A furnace shell of 8 mm plate has one removable end wall, also 8 mm thick, and each of the two upright corners behind it needs something for the bolts to grip. The bolts are M14 x 25, eight to a corner, 32 mm from the side wall's inner face, the lowest 30 mm above the floor plate and the rest at 198 mm pitch; the corner is 1,472 mm high from floor plate to roof, and insulation leaves a space 80 mm wide and 27 mm deep, or 20 mm in the top 220 mm. The wall comes off every few years for relining, after long service at up to about 100 K above the hall, and 40 corners are fitted out a year.

The side wall's 8 mm edge is too thin to tap, so the threads go into a separate bar welded into the corner. Flat bar of S235, 60 x 20 mm, is sawn to the full 1,472 mm; it then backs the end wall's edge from floor plate to roof, not only the places under the bolts.

The thickness follows from the bolt. Of its 25 mm, 8 lie in the end wall and 17 reach into the bar, 1.2 times the thread's diameter. With 20 mm of bar the bolt ends 3 mm short of the back and doesn't press on the insulation, which lies against the bar near the roof.

The eight M14 threads are tapped right through, so a tap can clear them at each relining. They lie 32 mm from the wall and 28 mm from the free edge, close to the bar's middle. The threads are masked for painting. As the bar is symmetrical through its thickness, one piece serves both corners.

The part in CadQuery (millimetres):

```python
"""Corner bar."""

import cadquery as cq

SHELL_H = 1580
PLATE = 8
FLOOR_BEAM_H = 100
FLOOR_Z = FLOOR_BEAM_H + PLATE
BAR_W, BAR_T = 60, 20  # tapped bars behind the end panel
CORNER_BOLT_X, CORNER_BOLT_Z = 40, [138 + 198 * k for k in range(8)]

bar = (
    cq.Workplane("XZ")
    .rect(BAR_W, SHELL_H - FLOOR_Z, centered=False)
    .pushPoints([(CORNER_BOLT_X - PLATE, z - FLOOR_Z) for z in CORNER_BOLT_Z])
    .circle(14 / 2)
    .extrude(BAR_T / 2, both=True)
)

result = bar
```
